Please design the bracket that keeps a robot's leg square to its deck. The leg is a flat strip, 20 mm wide, hanging from the deck's underside. A 14 mm tenon on its top end fits a slot in the deck and keeps the wheel pointing straight ahead, and the shoulders beside the tenon seat on the underside and set the leg upright. Take the corner between the strip's outer face and that underside as datum, x outward and z up.

M3 screws come through the deck at x = 14 and 25, and through the strip at z = −14 and −24, all on the strip's centreline. The deck's screws take their nuts underneath, and a spanner has to get at them.

The wheel touches the floor at z = −123, and a child may knock it sideways there with 10 N, either way, while it carries up to 6 N of weight at x = 30. It's used indoors. We need two a year, and they should be light.

The knock and the weight together give 10 x 123 + 6 x 30 = 1,410 N mm at the corner, and the bracket has to carry that in bending.

I make it from 2.5 mm aluminium 5052-H32, laser cut and bent once. Through a screw hole the section is 16.6 x 2.5 mm, so the stress is at most 1,410 / (16.6 x 2.5² / 6) = 82 MPa. The yield is near 190 MPa.

Both legs are 30 mm long, which leaves 3.3 mm of metal beyond the outer deck hole and 4.3 mm beyond the lower strip hole. The width is the strip's own 20 mm. The inside bend radius equals the thickness, which this alloy takes without cracking. The 5 mm radius outside keeps the bend out of the sharp corner, so both faces seat flat.

The holes are 3.4 mm for M3. This slack means the bracket holds the leg but doesn't aim it; the strip's tenon and shoulders do that. The free corners are rounded to 2 mm.

The model, in CadQuery:

```python
"""Angle. Its corner is the origin: the flange lies under z = 0 and the leg beyond x = 0."""

import cadquery as cq

WHEEL_D = 70
AXLE_Z = WHEEL_D / 2
DECK_Z = AXLE_Z + 88  # underside
M3_CLEAR = 3.4
STRIP_W = 20
STRIP_BOLTS_Z = (DECK_Z - 14, DECK_Z - 24)
ANGLE_REACH, ANGLE_DROP, ANGLE_T = 30, 30, 2.5
ANGLE_BOLTS = (14, 25)  # from the strip's face, with room for a spanner between the nuts
BEND_R = 2 * ANGLE_T  # outer radius

angle = (
    cq.Workplane("XZ")
    .moveTo(ANGLE_REACH, 0)
    .lineTo(BEND_R, 0)
    .tangentArcPoint((0, -BEND_R), relative=False)
    .lineTo(0, -ANGLE_DROP)
    .lineTo(ANGLE_T, -ANGLE_DROP)
    .lineTo(ANGLE_T, -BEND_R)
    .tangentArcPoint((BEND_R, -ANGLE_T), relative=False)
    .lineTo(ANGLE_REACH, -ANGLE_T)
    .close()
    .extrude(STRIP_W / 2, both=True)
)
angle = angle.edges("(|Z and >X) or (|X and <Z)").fillet(2)
angle = (
    angle.copyWorkplane(cq.Workplane("XY"))
    .pushPoints([(x, 0) for x in ANGLE_BOLTS])
    .circle(M3_CLEAR / 2)
    .cutThruAll()
)
angle = (
    angle.copyWorkplane(cq.Workplane("YZ"))
    .pushPoints([(0, z - DECK_Z) for z in STRIP_BOLTS_Z])
    .circle(M3_CLEAR / 2)
    .cutThruAll()
)

result = angle
```
